This is the fixed half of a small outrunner motor that drives a drone's propeller at 20,100 rpm. Heights are from its underside, which sits on a 3 mm arm.

Four M3 screws come up through the arm and stand 3 mm proud, on a cross of 16 mm along one 45° diagonal and 19 mm along the other. Two 683 bearings (3 x 7 x 3) guide the shaft; the upper one's top face must be at 11.2. The stator has a 9 mm bore, is 4 mm high and centred at 8.4, and its windings hang 1.8 below it. The rotor's skirt, 27.9 across, turns with its lower edge at 4.5. Three leads leave to one side in a sleeve 6.8 x 3.2.

Thrust is 3.1 N upward, torque at most 50 mN m. The windings need air. 12,000 a year.

Bearings and stator must share one axis, so I turn disc and tube as one piece of 6061 and mill the openings afterwards.

The disc is 27.9 mm across and 4 mm high, 0.5 mm under the skirt, and gives the screws 3 mm of thread. A 10.4 mm collar ends at 6.4, where the stator rests, so its windings clear the disc by 0.6 mm. The tube above is 8.96 mm for a glued fit. At 50 mN m the glue bears 50 / (4.48 x 113 mm²) = 0.1 MPa.

The bearings press into 6.99 mm seats at the tube's ends, 8.2 mm apart between centres, against the shoulders of a 6 mm bore. Those shoulders take thrust from below and blows from above.

Four windows, 9 mm wide, open the rim under a 1 mm roof. The one for the leads is cut right through, and 5 mm holes over the other three pass air to the windings.

The model, in build123d:

```python
"""Motor base."""

import math
from build123d import *

M3 = 3
MOTOR_CROSS = (16, 19)
MOTOR_R, BASE_H, BASE_CHAMFER = 13.95, 4, 0.5
BASE_WINDOW_W, BASE_WINDOW_R, BASE_WINDOW_H, BASE_VENT_D, BASE_VENT_R = 9, 7.2, 3, 5, 10.2
BEARING_D = 7
BEARING_W = 3
BEARING_SEAT_D = BEARING_D - 0.01  # a light press
TUBE_TOP, TUBE_BORE, STATOR_SEAT_D, STATOR_COLLAR_D, LEAD_IN = 11.2, 6, 8.96, 10.4, 0.3
STATOR_Z = 6.4


def cos(degrees):
    return math.cos(math.radians(degrees))


def sin(degrees):
    return math.sin(math.radians(degrees))


def section(points):
    """A half section (radius, z) to revolve about z."""
    with BuildSketch(Plane.XZ, mode=Mode.PRIVATE) as sketch:
        Polygon(*points, align=None)
    return sketch.sketch


MOTOR_HOLES = [(s * d / 2 * cos(a), s * d / 2 * sin(a)) for d, a in zip(MOTOR_CROSS, (45, -45)) for s in (1, -1)]


def base_windows():
    """The four side windows of the motor base; the one toward -x lets the leads out."""
    with BuildSketch(mode=Mode.PRIVATE) as sketch:
        with PolarLocations(BASE_WINDOW_R + BASE_WINDOW_W, 4):
            SlotOverall(2 * BASE_WINDOW_W, BASE_WINDOW_W)
    return sketch.sketch


BASE_VENTS = [(BASE_VENT_R * cos(a), BASE_VENT_R * sin(a)) for a in (-90, 0, 90)]

seat, tube, collar, bore = BEARING_SEAT_D / 2, STATOR_SEAT_D / 2, STATOR_COLLAR_D / 2, TUBE_BORE / 2
with BuildPart() as base:
    revolve(section([(seat, LEAD_IN), (seat + LEAD_IN, 0), (MOTOR_R - BASE_CHAMFER, 0), (MOTOR_R, BASE_CHAMFER), (MOTOR_R, BASE_H), (collar, BASE_H),
                     (collar, STATOR_Z), (tube, STATOR_Z), (tube, TUBE_TOP - LEAD_IN), (tube - LEAD_IN, TUBE_TOP), (seat + LEAD_IN, TUBE_TOP), (seat, TUBE_TOP - LEAD_IN),
                     (seat, TUBE_TOP - BEARING_W), (bore, TUBE_TOP - BEARING_W), (bore, BEARING_W), (seat, BEARING_W)]), Axis.Z)
    extrude(base_windows(), BASE_WINDOW_H, mode=Mode.SUBTRACT)
    extrude(base_windows().faces().sort_by(Axis.X)[0], BASE_H, mode=Mode.SUBTRACT)
    with Locations(*BASE_VENTS):
        Hole(BASE_VENT_D / 2)
    with Locations(*MOTOR_HOLES):
        Hole(M3 / 2)

result = base.part
```
